A small side spring for a drive tray that slides into a metal bay. It takes up side play, damps vibration and earths the drive.

- Needed: 400,000 a year, two in each tray.
- Holder: a plastic bar in the tray's side, 18.4 mm long and 1.3 mm thick with full-round ends, in a seat 23.4 mm long and 7 mm high. There are windows behind the bar at both ends, reaching 5 mm in from one end and 2.9 mm in from the other.
- From the bar's mid-plane: the tray's outer face is 0.95 mm outward, the drive's bare metal side 2.45 mm inward.
- Bay wall: anywhere from touching the tray's outer face to 1.1 mm away. It must touch the spring and, through it, the drive.
- The tray slides along the bar's length, both ways.
- No set after being pressed flush with the tray's side.
- It must stay on the tray when the tray is out of the bay.

One strip has to be spring, conductor and its own fastening. Hard stainless 301 does all three without plating. It is sheared from edged coil and formed on a multi-slide.

The strip is 6 mm wide, 0.5 mm clear of the seat on each side, and 0.12 mm thick. It bows to a 14 mm inner radius and stands 2.9 mm proud of the tray. Pressed flat, it sees 193,000 × 0.12 / (2 × 14.06) = 824 MPa, under the 965 MPa yield. Flattening adds to the stress that forming leaves in the bow, so the leaf is stress relieved after forming; then it takes no set. With the wall 1.1 mm away it is still squeezed by 1.8 mm.

Both ends curl round the bar, so the leaf cannot catch in either sliding direction. One end is a 2 mm hook that snaps on. The other is a 4 mm tail, tilted 12 degrees inward. As the bow flattens, the tail swings towards the drive and should touch it after about 1.3 mm of squeeze, which is to be tested.

The part in FreeCAD (millimetres):

```python
"""Leaf spring. Bowed toward +x, the tray's outside, about the middle of its anchor, the plastic bar; a hook curls round the bar's +y end, and a tail round its -y end, where the longer window is."""

from math import cos, radians, sin
import FreeCAD as App
import Part
from FreeCAD import Vector

ANCHOR_R = 0.65
LEAF_T, LEAF_W, LEAF_R, LEAF_SLOPE, LEAF_FLANK = 0.12, 6, 14, 38, 0.4  # pressed flat it reaches 830 MPa
LEAF_HOOK, LEAF_TAIL, TAIL_DIP = 2, 4, 12  # the tail keeps the leaf captive, and swings onto the drive's side to earth it
ANCHOR_AT = (LEAF_R - ANCHOR_R) * sin(radians(LEAF_SLOPE)) + LEAF_FLANK * cos(radians(LEAF_SLOPE))
BOW_AT = (ANCHOR_R - LEAF_R) * cos(radians(LEAF_SLOPE)) + LEAF_FLANK * sin(radians(LEAF_SLOPE))  # x of the bow's centre


def polar(x, y, radius, angle):
    """The point at this radius and angle about (x, y)."""
    return Vector(x + radius * cos(radians(angle)), y + radius * sin(radians(angle)), 0)


def side(curl_r, bow_r):
    """The two ends and the edges of one side of the leaf, from the hook's end to the tail's."""
    hook_end = Vector(-curl_r, ANCHOR_AT - LEAF_HOOK, 0)
    hook_start = Vector(-curl_r, ANCHOR_AT, 0)
    hook_flank = polar(0, ANCHOR_AT, curl_r, LEAF_SLOPE)
    bow_start = polar(BOW_AT, 0, bow_r, LEAF_SLOPE)
    bow_end = polar(BOW_AT, 0, bow_r, -LEAF_SLOPE)
    tail_flank = polar(0, -ANCHOR_AT, curl_r, -LEAF_SLOPE)
    tail_start = polar(0, -ANCHOR_AT, curl_r, 180 + TAIL_DIP)
    tail_end = polar(tail_start.x, tail_start.y, LEAF_TAIL, 90 + TAIL_DIP)
    curves = [
        Part.LineSegment(hook_end, hook_start),
        Part.Arc(hook_start, Vector(0, ANCHOR_AT + curl_r, 0), hook_flank),
        Part.LineSegment(hook_flank, bow_start),
        Part.Arc(bow_start, Vector(BOW_AT + bow_r, 0, 0), bow_end),
        Part.LineSegment(bow_end, tail_flank),
        Part.Arc(tail_flank, Vector(0, -ANCHOR_AT - curl_r, 0), tail_start),
        Part.LineSegment(tail_start, tail_end),
    ]
    return hook_end, tail_end, [curve.toShape() for curve in curves]


r = ANCHOR_R + LEAF_T  # outside of the curls
bow_r = LEAF_R + LEAF_T  # outside of the bow

outer_hook, outer_tail, outside = side(r, bow_r)
inner_hook, inner_tail, inside = side(ANCHOR_R, LEAF_R)

outline = Part.Wire(
    outside
    + [Part.makeLine(outer_tail, inner_tail)]
    # inside, and back
    + inside[::-1]
    + [Part.makeLine(inner_hook, outer_hook)]
)
leaf = Part.Face(outline).extrude(Vector(0, 0, LEAF_W))
leaf.translate(Vector(0, 0, -LEAF_W / 2))

result = leaf
Part.show(result)
```
